Up to six loose steel plates, each 34 x 58 x 3 mm and 45 g, lie stacked in a walled pocket in a pool cleaner's tray, and this part holds them down so that they neither rattle nor fall out when the tray is turned over to empty it. The pocket's wall is at most 39.8 x 63.8 mm outside and ends 0.2 mm below the upper face of the top plate; a boss in the middle ends at the same height and takes one 4.2 mm screw with a 12 mm washer. Leaves and grit lie on top in chlorinated water, and the yearly need is 60,000.

Upside down, six plates pull with 0.27 x 9.81 = 2.65 N, so one central screw is enough. The cover is a shallow lid with a 2.2 mm top and a 4.5 mm hole.

Because the pocket's wall and boss end 0.2 mm below the upper face of the top plate, even a flat underside bears on the steel as long as the plates have their full thickness. But 3 mm sheet may be about 0.1 mm thin, and six such plates lie 0.6 mm low: a flat cover then lands on wall and boss, and the stack has 0.4 mm to rattle in. So the underside has a flat land 0.8 mm deep and 33 x 57 mm with 3 mm corners, which reaches into the pocket and makes the cover 3 mm thick there. In the land's middle a 10 mm round recess clears the boss, and the 12 mm washer bridges it. On six thin plates the cover still stands 0.8 - 0.4 = 0.4 mm clear of wall and boss, so the screw clamps the stack either way.

A skirt 2.5 mm deep goes outside the wall. On plates of full thickness the cover's underside stands 0.8 + 0.2 = 1 mm above the wall, so the skirt reaches 1.5 mm down it; on six plates that are each 0.1 mm too thick, 0.9 mm is left. The skirt keeps the cover from turning about its single screw and keeps coarse grit out of the pocket. Inside it measures 40.1 x 64.1 mm at the top and widens downward, so it drops over the wall easily. Outside the cover is 43.2 x 67.2 mm at its rim, with draft that leaves sloping sides.

ABS is cheap and sufficient in the shade of the tray. The cover has no undercuts, so a simple two-part mould makes it.

The part in CadQuery (millimetres):

```python
"""Ballast cover."""

import cadquery as cq

DRAFT = 1.0
BIG_CLEAR = 4.5
BALLAST_W = 34
BALLAST_L = 58
COVER_T = 2.2
LAND_W, LAND_L, LAND_T = 33, 57, 0.8  # reaches into the pocket, onto plates that are thin
LAND_RECESS = 10  # clears the pocket's boss


def oblong(width, length, radius, grow=0.0):
    """A rectangle with round corners, grown all round."""
    return cq.Sketch().rect(width + 2 * grow, length + 2 * grow).vertices().fillet(radius + grow)


def ballast_pocket(grow=0.0):
    return oblong(BALLAST_W + 0.8, BALLAST_L + 0.8, 3, grow)


down = cq.Workplane("XY").workplane(invert=True)
inside = down.placeSketch(ballast_pocket(2.65)).extrude(3, combine=False, taper=-DRAFT)
land = down.placeSketch(oblong(LAND_W, LAND_L, 3)).extrude(LAND_T, combine=False, taper=DRAFT)

cover = (
    cq.Workplane("XY", origin=(0, 0, -2.5))
    .placeSketch(ballast_pocket(4.2))
    .extrude(2.5 + COVER_T, taper=DRAFT)
    .cut(inside)
    .union(land)
    .cut(cq.Workplane("XY", origin=(0, 0, -LAND_T)).circle(LAND_RECESS / 2).extrude(LAND_T))
    .cut(cq.Workplane("XY").circle(BIG_CLEAR / 2).extrude(3))
)

result = cover
```
